A small solar toy has a motor whose first gear the child fits. Design that gear.

- Measure from the motor's front face. The plain round shaft is 0.8 mm in diameter and ends at 5.5 mm. A nose 2.2 mm across stands 0.5 mm proud round it.
- It drives a wheel of 40 teeth, module 0.4, 20 degree pressure angle and profile shift -0.5. The wheel's axis is 9.6 mm away, and its teeth lie between 3.3 and 4.5 mm from the motor's face. Its tip circle is 16.5 mm across and its root circle 14.7 mm. Its teeth are thinned by 0.1 mm, which gives the pair all its backlash.
- The ratio is 5:1.
- Torque is at most 0.063 N mm. Speed is 10,000 rpm, and about a quarter more in full sun.
- It is pushed on by hand, without a depth gauge or glue, and must not slip.
- Dry use, 0 to 50 °C, no lubrication by the user.
- 100,000 a year.

The ratio fixes 8 teeth at module 0.4. So few teeth would be undercut, so I shift the profile by +0.5. That cancels the wheel's -0.5 and keeps the 9.6 mm centres. It also thickens the body: the root circle is 2.4 mm across, which leaves almost 0.8 mm round the bore.

The tooth force is only 0.063 / 1.6 = 0.04 N, so low friction and quiet running decide the material. I injection mould it in acetal.

The bore goes right through. The user presses the pinion down on a table until the shaft is flush, and that sets the depth. At 4 mm long, the pinion then covers 1.5 to 5.5 mm from the motor, spans the wheel and stays 1 mm off the nose.

Three crush ribs grip the shaft with 0.05 mm of interference on the diameter. Between them the bore is 0.1 mm free, so scatter in the moulding doesn't split the gear. A lead-in at the mouth starts the shaft straight.

CAD program (build123d, mm):

```python
"""Small pinion. It is pressed on against a table, until the motor's shaft is flush.

z = 0 is its end toward the motor, 1.5 mm from the motor's front face; Z points away from the motor.
"""

import math
from build123d import *

DRAFT = 1
RIB_TIGHT, RELIEF = 0.09, 0.1  # on the diameter: the usual grip of crush ribs, which SHAFT_TIGHT replaces here, and the play between them
RIB_W, SMALL_PEG = 0.3, 3  # a crush rib yields before its boss does; a bore for up to SMALL_PEG has three of them
SHAFT_TIGHT = 0.05
SEAT = 3  # the plain, gripping end of a peg
LEAD_IN = 0.3
MODULE = 0.4
MOTOR_TEETH = 8
SHIFT = 0.5
PINION_DEDENDUM = 1.45
SMALL_PINION_FACE = 4
MOTOR_SHAFT = 0.8
SLOPE = math.tan(math.radians(DRAFT))
ORIGIN = (0, 0)


def polar(r, degrees, centre=ORIGIN):
    return centre[0] + r * math.cos(math.radians(degrees)), centre[1] + r * math.sin(math.radians(degrees))


def outline(corners, z=0, inset=0, plane=Plane.XY):
    """A face through corners (x, y, radius), drawn in by inset."""
    points = [Vector(c[0], c[1], z) for c in corners]
    turn = math.copysign(1, sum(a.cross(b).Z for a, b in zip(points, points[1:] + points[:1])))
    ways = [(b - a).normalized() for a, b in zip(points, points[1:] + points[:1])]
    inward = [Vector(-w.Y, w.X) * turn for w in ways]
    points = [p + (inward[k - 1] + inward[k]) * (inset / (1 + inward[k - 1].dot(inward[k]))) for k, p in enumerate(points)]
    sides = [(b - a).length for a, b in zip(points, points[1:] + points[:1])]
    bends = [math.atan2(ways[k - 1].cross(w).Z, ways[k - 1].dot(w)) for k, w in enumerate(ways)]
    backs = [max(c[2] - inset * math.copysign(1, b * turn), 0.2) * math.tan(abs(b) / 2) if len(c) > 2 else 0 for c, b in zip(corners, bends)]
    fits = [min(1, 0.98 * side / (a + b + 1e-9)) for side, a, b in zip(sides, backs, backs[1:] + backs[:1])]
    backs = [back * min(fits[k - 1], fits[k]) for k, back in enumerate(backs)]
    edges = []
    for k, p in enumerate(points):
        if backs[k]:
            edges.append(Edge.make_tangent_arc(p - ways[k - 1] * backs[k], ways[k - 1], p + ways[k] * backs[k]))
        after = (k + 1) % len(points)
        edges.append(Edge.make_line(p + ways[k] * backs[k], points[after] - ways[k] * backs[after]))
    return plane * Face(Wire(edges))


def drafted(corners, z0, z1, inset=0):
    """Two sections of a wall that narrows from z0 to z1."""
    return [outline(corners, z0, inset), outline(corners, z1, inset + abs(z1 - z0) * SLOPE)]


def across(corners, plane, start=-40, end=40, inset=0):
    """Two sections of a profile that runs straight through a piece."""
    return [outline(corners, z, inset, plane) for z in (start, end)]


def oblong(x0, x1, y0, y1, *radius):
    return [(x0, y0, *radius), (x1, y0, *radius), (x1, y1, *radius), (x0, y1, *radius)]


def round_solid(profile):
    corners = [(0, profile[0][1]), *((d / 2, z) for d, z in profile), (0, profile[-1][1])]
    return Solid.revolve(outline(corners, plane=Plane.XZ), 360, Axis.Z)


def hole_profile(d, mouth, tip, floor, fit):
    """The hole for a peg of d that reaches to tip, cored on to floor."""
    way, stem = math.copysign(1, tip - mouth), abs(tip - mouth) - SEAT
    wide = d + fit + 2 * SLOPE * stem if stem > 0.6 else d + fit
    guide = [(d + fit, tip - way * SEAT)] if stem > 0.6 else []
    behind = [(d + fit, tip + way * 0.3), (d + fit - 2 * SLOPE * abs(floor - tip), floor)] if way * (floor - tip) > 2.6 else [(d + fit, floor)]
    return [(wide + 2 * LEAD_IN * 0.7, mouth), (wide, mouth + way * LEAD_IN), *guide, *behind]


def crush_ribs(rows, count):
    """Narrow ribs round a hole, whose crests follow rows of (diameter, z); they take up the scatter of peg and hole."""
    (d, start), (_, end) = rows[0], rows[-1]
    sides = drafted(oblong(0.2, d / 2, -RIB_W / 2, RIB_W / 2), end, start, -abs(end - start) * SLOPE)
    rib = Solid.make_loft([f.outer_wire() for f in sides], True) - round_solid(rows)
    return [rib.rotate(Axis.Z, 30 + 360 * k / count) for k in range(count)]


def rib_rows(size, mouth, tip, floor, tight):
    """A lead-in, a plain crest for the last of a peg that reaches to tip, and draft from there to the floor."""
    way, crest = math.copysign(1, tip - mouth), size - tight
    start = tip - way * min(SEAT, abs(tip - mouth))
    behind = [(crest, tip + way * 0.2), (crest - 2 * SLOPE * abs(floor - tip), floor + way)] if way * (floor - tip) > 1 else [(crest, floor + way)]
    return [(crest + 1.2, start), (crest, start + way * 0.6), *behind]


def ribbed_socket(d, mouth, tip, floor, tight=RIB_TIGHT, flat=0):
    """A push fit on crush ribs: three for a small peg and six for a large one, of which one may be a flat key."""
    way, rows = math.copysign(1, tip - mouth), rib_rows(d, mouth, tip, floor, tight)
    start = rows[0][1]
    hole = round_solid(hole_profile(d, mouth, tip, floor, RELIEF)) - crush_ribs(rows, 6 if d > SMALL_PEG else 3)
    if flat:
        key = [(-d, start - way * 0.1), (-d / 2, start - way * 0.1), (flat - d / 2, start + way * 0.45), (flat - d / 2, tip),
               (flat - d / 2 + SLOPE * abs(floor + way - tip), floor + way), (-d, floor + way)]
        hole -= Solid.make_loft([f.outer_wire() for f in across(key, Plane.YZ)], True)
    add(hole, mode=Mode.SUBTRACT)


def teeth(module, count, z=0, shift=0, backlash=0, thin=0, depth=1.25, height=0.9):
    """A spur gear's section with 20 degree flanks and a tooth on +X, drawn in by thin."""
    pitch_r, angle = module * count / 2, math.radians(20)
    tip, root = pitch_r + module * (height + shift) - thin, pitch_r - module * (depth - shift) - thin

    def half(r):
        roll = math.acos(min(pitch_r * math.cos(angle) / r, 1))
        thickness = module * (math.pi / 2 + 2 * shift * math.tan(angle)) - backlash
        return math.degrees(thickness / (2 * pitch_r) + math.tan(angle) - angle - math.tan(roll) + roll - 1.1 * thin / r)

    edges, radii = [], (root, (root + tip) / 2, tip)
    for k in range(count):
        rise, fall, following = ([(*polar(r, 360 * n / count + way * half(r)), z) for r in radii] for n, way in ((k, -1), (k, 1), (k + 1, -1)))
        edges += [Edge.make_three_point_arc(*rise), Edge.make_line(rise[2], fall[2]), Edge.make_three_point_arc(*fall[::-1]), Edge.make_line(fall[0], following[0])]
    return Face(Wire(edges))


with BuildPart() as pinion:
    extrude(teeth(MODULE, MOTOR_TEETH, shift=SHIFT, depth=PINION_DEDENDUM, height=0.85), SMALL_PINION_FACE, dir=(0, 0, 1))
    ribbed_socket(MOTOR_SHAFT, 0, SEAT, SMALL_PINION_FACE, SHAFT_TIGHT)

result = pinion.part
```
